All fluid enters and leaves a 100 mL syringe through this part, so it must stand solvents at 6.9 bar and 10 to 70 °C and keep the sample off the brass hub round it. Take the rear end of the hub as zero. The hub's bore is 4.6 mm for the first 10 mm forward, then widens into a lock collar that ends at 20 mm, with thread crests 7.0 mm across. Behind the hub, a soft PTFE seat with a 1.8 mm passage lies 1.45 mm back in an 8.5 mm pocket, and the hub presses this part onto it with 170 N. In front it meets female Luer fittings to ISO 80369-7: 3.925 to 4.027 mm at the tip, 6% taper at least 7.5 mm long, and at least 2.1 mm past the collar. Quantity: 2,000 a year.

PTFE would resist the solvents but creep under a wedged fitting. PCTFE resists most common ones too, though a few swell it slightly, and is stiffer, so it keeps its taper. The part is turned and drilled from rod, with a fine finish on taper and head.

The tip is 3.96 mm, near the middle of the permitted range. The 6% taper runs 9 mm, and the tip ends at 22.3 mm, 2.3 mm past the collar. The 4.65 mm shank is pressed into the hub with 0.05 mm of interference.

A 6.5 mm head, 1.5 mm thick, sits between hub and seat and dents the PTFE by 0.05 mm. With its edge chamfered, the flat is 5.9 mm across round the passage, so 170 N gives 7 MPa.

The 1.8 mm passage matches the seat's. It leaves 1.08 mm of wall at the tip and holds only 0.06 mL.

CAD program (FreeCAD, mm):

```python
"""Luer cone."""

import FreeCAD as App
import Part
from FreeCAD import Vector

EDGE = 0.3
BAND_L = 6
COLLAR_L = 9
LOCK_DEPTH = 10
HUB_SHANK = 5
HUB_BORE = 4.6
LUER_D, LUER_TAPER, LUER_L, LUER_PROUD = 3.96, 0.06, 9, 2.3
SHANK_D, SHANK_AT, PASSAGE_D = HUB_BORE + 0.05, LUER_PROUD + LOCK_DEPTH, 1.8  # pressed into the hub
HEAD_D = 6.5
HEAD_L = 1.5
CONE_L = LUER_PROUD + COLLAR_L + BAND_L + HUB_SHANK

points = [
    Vector(-CONE_L, LUER_D / 2, 0),
    Vector(-CONE_L, PASSAGE_D / 2, 0),
    Vector(HEAD_L, PASSAGE_D / 2, 0),
    Vector(HEAD_L, HEAD_D / 2 - EDGE, 0),
    Vector(HEAD_L - EDGE, HEAD_D / 2, 0),
    Vector(0, HEAD_D / 2, 0),
    Vector(0, SHANK_D / 2, 0),
    Vector(SHANK_AT - CONE_L, SHANK_D / 2, 0),
    Vector(LUER_L - CONE_L, (LUER_D + LUER_TAPER * LUER_L) / 2, 0),
]
section = Part.Face(Part.makePolygon(points + points[:1]))
cone = section.revolve(Vector(0, 0, 0), Vector(1, 0, 0), 360)

result = cone
Part.show(result)
```
